Between motor and wheel of a small robot sits an intermediate gear, 5:1 in and 5:1 out, turning on a fixed 2.5 mm steel shaft. Its inboard face is zero; outboard is positive.

- Input: acetal pinion, 10 teeth, profile shift +0.3, from −1.1 to 3.9 mm.
- Output: acetal wheel gear, 50 teeth, shift −0.3, 25.7 mm over its tips, from 2.5 to 4.0 mm, floating 0.2 mm each way.
- Both mesh at 15.05 mm centres, module 0.5, 20°.
- The wheel's fixed 3 mm axle passes 15.05 mm from our shaft.
- A washer ends at −0.1 mm; a clip begins at 5.5 mm.

It turns at up to 720 rpm. The pinion's stall torque is 3.5 mN m, for short moments. No oil, household dust, 6,000 a year.

The ratios give 50 teeth for the input and 10 for the output, moulded as one piece so that no joint carries the torque. Both mates are acetal, so this gear is PA6: unlike plastics wear less against each other when dry.

The large wheel is 1.5 mm wide. That leaves 1 mm to the wheel gear, which overlaps it and floats. Its shift of −0.3 gives 25.7 mm over the tips and 0.7 mm to the axle.

The small wheel takes +0.3 against undercut. At stall it carries 3.5 × 5 × 0.9 / 2.5 = 6.3 N, about 34 MPa at the tooth root. That is acceptable briefly and is the gear's limit. It is 3.9 mm long, so the wheel gear stays fully in mesh as it floats.

The 2.6 mm bore runs the full 5.4 mm, which steadies the gear on its shaft. Only 0.7 mm of wall is left under the small teeth.

The part in build123d (millimetres):

```python
"""Compound gear."""

import math
from build123d import *

SIDES = (1, -1)  # left, right
LEAD_IN = 0.3
MODULE = 0.5
PRESSURE_ANGLE = 20
SMALL_TEETH = 10
LARGE_TEETH = 50
SHIFT = 0.3  # + on the small wheels, - on the large ones
THINNING = 0.03  # of each tooth
GEAR_W = 1.5
SMALL_W = 3.9
GEAR_PLAY = 0.1  # in the large gears' bores; with it taken up the contact ratio is 1.19
CROSS_D = 2.5


def polar(radius, radians):
    return radius * math.cos(radians), radius * math.sin(radians)


def gear_outline(teeth, shift, tight=0):
    """Involute teeth with round roots; one tooth points along +x. tight: so much smaller all round."""
    alpha = math.radians(PRESSURE_ANGLE)
    pitch_r = MODULE * teeth / 2
    base_r = pitch_r * math.cos(alpha)
    tip_r = pitch_r + MODULE * (1 + shift) - tight
    root_r = pitch_r - MODULE * (1.25 - shift) - tight
    foot_r = root_r + 0.3 * MODULE
    start_r = max(base_r, foot_r)
    thickness = MODULE * (math.pi / 2 + 2 * shift * math.tan(alpha)) - THINNING - 2 * tight

    def half(radius):
        pressure = math.acos(min(base_r / radius, 1))
        return thickness / (2 * pitch_r) + math.tan(alpha) - alpha - math.tan(pressure) + pressure

    step = 2 * math.pi / teeth
    with BuildSketch() as outline:
        with BuildLine():
            for k in range(teeth):
                a = k * step
                for way in SIDES:
                    ThreePointArc(*[polar(r, a + way * half(r)) for r in (start_r, (start_r + tip_r) / 2, tip_r)])
                    if start_r > foot_r:
                        Line(polar(foot_r, a + way * half(foot_r)), polar(start_r, a + way * half(start_r)))
                ThreePointArc(polar(tip_r, a - half(tip_r)), polar(tip_r, a), polar(tip_r, a + half(tip_r)))
                ThreePointArc(polar(foot_r, a + half(foot_r)), polar(root_r, a + step / 2), polar(foot_r, a + step - half(foot_r)))
        make_face()
    return outline.sketch


def bore_mouth(builder):
    """The lowest full circle of a wheel, where its shaft comes in."""
    return builder.edges().filter_by(GeomType.CIRCLE).filter_by(lambda e: e.is_closed).sort_by(Axis.Z)[0]


with BuildPart() as gear:
    extrude(gear_outline(LARGE_TEETH, -SHIFT), GEAR_W, dir=(0, 0, 1))
    extrude(gear_outline(SMALL_TEETH, SHIFT), GEAR_W + SMALL_W, dir=(0, 0, 1))
    Hole((CROSS_D + GEAR_PLAY) / 2)
    chamfer(bore_mouth(gear), LEAD_IN)

result = gear.part
```
